- Function: carry a stepper motor on the end of a screw-driven slide, in line with the screw, with room for a coupling between them.
- Datum: the slide's end face at x 0, on the screw's axis; z up.
- End face: a 36 mm recess round the axis, and M4 threads, 12 mm deep, at y ±26.5, z ±6.5.
- Screw end: stands out to x 17.
- Coupling: 31 mm across over its clamp screws, from x 6 to x 41. It needs 13 mm between the shaft ends. The screw's hub is clamped before the flange goes on, the motor's hub on the bench; their claws plug together as the motor goes on.
- Motor: NEMA 23 face with a pilot of 38.1 x 1.6 mm, four 5.5 mm holes on a 47.14 mm square in a 6 mm plate, and a shaft 20 mm long. It weighs 1.56 kg and gives up to 3.5 N·m.
- The machine bed lies at z -37.5.
- The flange goes on before the motor, with straight hex keys.
- 600 a year.

Length adds up from the shafts: 17 + 13 + 20 = 50 mm. The rest is a tube round the coupling with a foot at each end, milled from 6061-T6 flat bar.

A spigot of 35.94 mm, 1.5 mm long, centres it in the slide. A 38.15 mm bore, 2.5 mm deep, centres the motor. Between them a 33 mm bore clears the coupling by 1 mm, and the neck keeps at least 4 mm of wall round it.

The M4 screws lie inside the motor plate's outline, so a key couldn't reach them past a full plate. Two notches, 30 mm high, run from the ears out through the sides of the plate and give it a straight way in. The ears left under the screw heads are 7 mm thick, so M4x16 screws reach 9 mm into the slide.

The motor plate is 57 mm square and 12 mm thick, tapped M5 right through. The motor's screws go in from its own side and need no nuts.

The part in CadQuery (millimetres):

```python
"""Motor flange. The face that meets the slide's end face is at x = 0, the screw's axis is the x axis."""

import cadquery as cq

LEAD_IN = 0.5
CLEAR = {3: 3.4, 4: 4.5, 5: 5.5, 6: 6.6}
RECESS_D = 36
FLANGE_L, FLANGE_PLATE_T, FLANGE_SQUARE, FLANGE_R = 50, 12, 57, 4.5
NECK_W, NECK_H, NECK_R, NECK_FILLET = 31, 41, 1, 7.5
EAR_W, EAR_H, EAR_T, EAR_R = 61, 21, 7, 4
FLANGE_SCREW = 4
FLANGE_HOLE_Y, FLANGE_HOLE_Z = 26.5, 6.5
NOTCH_H, NOTCH_R = 30, 5  # the driver's way to the flange screws; its floor runs out square to the neck's fillets
FLANGE_BORE, SPIGOT_L, SPIGOT_PLAY = 33, 1.5, 0.06
PILOT_D = 38.1
PILOT_DEPTH = 2.5
PILOT_PLAY = 0.05
PILOT_BORE = PILOT_D + PILOT_PLAY
MOTOR_HOLES = 47.14
MOTOR_SCREW = 5
FLANGE_HOLES = [(side * FLANGE_HOLE_Y, up * FLANGE_HOLE_Z) for up in (1, -1) for side in (1, -1)]
MOTOR_CORNERS = [(a * MOTOR_HOLES / 2, b * MOTOR_HOLES / 2) for a, b in ((1, 1), (-1, 1), (-1, -1), (1, -1))]


def rounded_bar(x, width, height, radius, length):
    """A bar along the x axis from x on, with rounded long edges."""
    return (
        cq.Workplane("YZ", origin=(x, 0, 0))
        .rect(width, height)
        .extrude(length)
        .edges("|X")
        .fillet(radius)
    )


neck_l = FLANGE_L - FLANGE_PLATE_T
neck = (
    rounded_bar(0, NECK_W, NECK_H, NECK_R, neck_l)
    .union(rounded_bar(0, EAR_W, EAR_H, EAR_R, neck_l))
    .edges("|X")
    .edges(
        cq.selectors.BoxSelector(
            (0, -NECK_W / 2 - 0.1, -EAR_H / 2 - 0.1),
            (neck_l, NECK_W / 2 + 0.1, EAR_H / 2 + 0.1),
        )
    )
    .fillet(NECK_FILLET)
)

plate = rounded_bar(neck_l, FLANGE_SQUARE, FLANGE_SQUARE, FLANGE_R, FLANGE_PLATE_T)

spigot = (
    cq.Workplane("YZ")
    .circle((RECESS_D - SPIGOT_PLAY) / 2)
    .extrude(-SPIGOT_L)
    .faces("<X")
    .edges()
    .chamfer(LEAD_IN)
)

flange = neck.union(plate).union(spigot)

notch = rounded_bar(EAR_T, 4 * NOTCH_R, NOTCH_H, NOTCH_R, FLANGE_L)
for side in (1, -1):
    flange = flange.cut(notch.translate((0, side * (FLANGE_HOLE_Y + NOTCH_R), 0)))

motor_face = cq.Workplane("YZ", origin=(FLANGE_L, 0, 0))
ear_face = cq.Workplane("YZ", origin=(EAR_T, 0, 0))

flange = (
    flange.copyWorkplane(motor_face)
    .cboreHole(FLANGE_BORE, PILOT_BORE, PILOT_DEPTH)
    .faces(">X")
    .edges(cq.selectors.RadiusNthSelector(-1))
    .chamfer(LEAD_IN)
)
flange = flange.copyWorkplane(motor_face).pushPoints(MOTOR_CORNERS).hole(MOTOR_SCREW, FLANGE_PLATE_T)
flange = flange.copyWorkplane(ear_face).pushPoints(FLANGE_HOLES).hole(CLEAR[FLANGE_SCREW], EAR_T)

result = flange
```
